- Carries the chain wheel of a blind drive and the last gear that turns it.
- Datum: gear-side face of the rear bush; forward is positive; mm.
- Flanged bronze bushes, bore 6: rear −4 to 0, front 10.9 to 14.9. Their inner faces must locate the shaft both ways.
- Gear: sintered steel, bore 6.5, 3 wide, next to the rear bush.
- A neighbouring wheel turns 5.95 from the axis, between 3.8 and 6.3.
- Chain wheel: plastic hub from 15.4 to 23.9. Bore 6.06 with two flats 4.5 apart; its front 0.9 is a plain 4.5 hole. It must come off for service with a screwdriver.
- Chain pull at 18.4: 35 N, 45 N at a stall. Torque 0.42 N m, 0.69 at a stall. 30 rpm.
- 50,000 a year, indoors.

The chain pulls 5.5 mm in front of the front bush's middle. In the 5.96 mm journal a stall bends with 45 × 5.5 / 20.8 = 12 MPa, so strength is easy and free-cutting steel can be chosen for its turning.

The gear is pressed on a knurled seat of 6.58 mm, up to a collar 7.8 mm across. Gear and collar together fill the space between the bushes but for 0.15 mm at each end, so the shaft needs no rings. The collar clears the neighbouring wheel by 2 mm.

Two flats, milled 4.4 mm apart after turning, drive the hub. Their shoulders stop it from behind. The tip is a 4.3 mm spigot, which passes the hub's small front hole.

An M3 thread in the end takes a screw and washer. The shaft stands 0.15 mm past the hub, so the washer tightens on steel and doesn't squeeze the plastic.

CAD program (CadQuery, mm):

```python
"""Output shaft. Z runs forward along its axis; the brief's datum, the rear bush's gear-side face, is at Z 5.6."""

import cadquery as cq

CHAIN_Z = 24
SPROCKET_T = 6
SPROCKET_Z = CHAIN_Z - SPROCKET_T / 2
HUB_FACE = 29.5
HUB_LIP = 0.9
END_PLAY = 0.15
OUTPUT_Z = 5.75
OUTPUT_W = 3
BUSH_FLANGE = (10, 1)
SHAFT_D, SHAFT_Z, SHAFT_END, SHAFT_FLAT = 5.96, 2, HUB_FACE + END_PLAY, 2.2  # each flat's distance from the axis
COLLAR_D, GEAR_SEAT_D, GEAR_PRESS, SHAFT_CHAMFER = 7.8, 6.5, 0.08, 0.3
SPIGOT_D, SPIGOT_Z = 4.3, HUB_FACE - HUB_LIP - END_PLAY
SHAFT_THREAD, SHAFT_THREAD_L, SHAFT_DRILL_L = 3, 7, 9
LID_Z = 17.5
SHAFT_COLLAR_END = LID_Z - BUSH_FLANGE[1] - END_PLAY


def shaft_profile():
    """(radius, depth) along the output shaft: rear journal, knurled gear seat, collar, front journal, spigot."""
    r, seat, collar, c = SHAFT_D / 2, (GEAR_SEAT_D + GEAR_PRESS) / 2, COLLAR_D / 2, SHAFT_CHAMFER
    return [(r - c, SHAFT_Z), (r, SHAFT_Z + c), (r, OUTPUT_Z), (seat, OUTPUT_Z + 0.5), (seat, OUTPUT_Z + OUTPUT_W), (collar, OUTPUT_Z + OUTPUT_W),
            (collar, SHAFT_COLLAR_END), (r, SHAFT_COLLAR_END), (r, SPIGOT_Z - c), (r - c, SPIGOT_Z), (SPIGOT_D / 2, SPIGOT_Z), (SPIGOT_D / 2, SHAFT_END)]


shaft = (
    cq.Workplane("XZ")
    .polyline([(0, SHAFT_Z), *shaft_profile(), (0, SHAFT_END)])
    .close()
    .revolve(360, (0, 0, 0), (0, 1, 0))
)

# Two flats drive the sprocket, which lies between their shoulders and a washer on the shaft's end
flats = (
    cq.Workplane("XY", origin=(0, 0, SPROCKET_Z))
    .pushPoints([(SHAFT_FLAT + SHAFT_D / 2, 0), (-SHAFT_FLAT - SHAFT_D / 2, 0)])
    .rect(SHAFT_D, SHAFT_D)
    .extrude(SHAFT_END)
)
shaft = shaft.cut(flats)

shaft = shaft.faces(">Z").workplane(origin=(0, 0, SHAFT_END)).cskHole(SHAFT_THREAD, SHAFT_THREAD + 2 * 0.15, 90, depth=SHAFT_THREAD_L)
shaft = shaft.faces(">Z").workplane(origin=(0, 0, SHAFT_END)).hole(SHAFT_THREAD - 0.5, SHAFT_DRILL_L)

result = shaft
```
